- Job: ends the travel of a hand-pushed overhead carriage inside its rail, carries the buffer, and gives the rail's end plate something to screw to.
- Datum: the rail's end face, its underside and its centre line.
- Rail: inside 60.8 wide, from 7 to 62 above the underside. Cross holes of 11 through both walls at 35 and 60 from the end, 32 up. Outside width 70. At the near end the same pair of holes comes again 1,570 further in: the buffer's stop stands there, and a second stop in the rail's mouth holds the end plate.
- Buffer: 45 across, M8 stud 23 long, facing along the rail. Its axis must lie 32 up, and its seat no more than 120 from the far end, or 1,690 from the near end.
- End plate: two M8 screws, 18 either side of centre, 32 up, reaching 15 in.
- Load: 5 kN along the buffer's axis.
- Indoors, welding dust.
- 120 a year.

The stop has to pass 5 kN from the buffer's axis into two bolts through the rail's walls. Buffer, bolts and end-plate screws all lie at one height, so the push doesn't tip the block.

It is sawn from 60 × 50 aluminium 6061-T6 flat bar, 100 long. The bar leaves 0.4 mm a side in the rail. Resting on the rail's lips, it brings its middle to 32 by itself, with no packing. Two M10 bolts in double shear see 5,000 / (4 × 58) = 22 MPa.

The length comes from the holes. The rear threads are 20 deep and end short of the first bolt hole. The buffer's thread is 28 deep for a 23 stud, and its drill point still stops about 4 mm before the second bolt hole.

Only sawing, drilling and tapping are needed. One piece serves with a buffer, with an end plate, or with both.

The part in CadQuery (millimetres):

```python
"""End stop. From the rail's end along x, about the buffer's axis"""

import cadquery as cq

PITCH = {4: 0.7, 5: 0.8, 6: 1, 8: 1.25, 10: 1.5, 12: 1.75, 16: 2, 9.73: 0.907, 13.16: 1.337}
CLEAR = {4: 4.5, 5: 5.5, 6: 6.6, 8: 9, 10: 11, 12: 13, 16: 17}
BUFFER_STUD = 23
RAIL_LIP = 7
STOP = (100, 60, 50)
STOP_HOLES = (35, 60)
STOP_Z = RAIL_LIP + STOP[2] / 2
END_PLATE_SCREWS = [(-18, STOP_Z), (18, STOP_Z)]


def drill(d, depth):
    """A blind hole from the origin along x; it ends in the drill's point."""
    core = d - PITCH.get(d, 0)
    return (
        cq.Workplane("XY")
        .polyline([(0, 0), (0, d / 2), (depth, d / 2), (depth, core / 2), (depth + 0.3 * core, 0)])
        .close()
        .revolve(360, (0, 0, 0), (1, 0, 0))
    )


stop = cq.Workplane("YZ").rect(*STOP[1:]).extrude(STOP[0]).edges("|X").fillet(1)

stop = stop.cut(
    cq.Workplane("XZ")
    .pushPoints([(x, 0) for x in STOP_HOLES])
    .circle(CLEAR[10] / 2)
    .extrude(STOP[1] / 2, both=True)
)

for y, _ in END_PLATE_SCREWS:
    stop = stop.cut(drill(8, 20).translate((0, y, 0)))

stop = stop.cut(
    drill(8, BUFFER_STUD + 5).rotate((0, 0, 0), (0, 0, 1), 180).translate((STOP[0], 0, 0))
)

result = stop
```
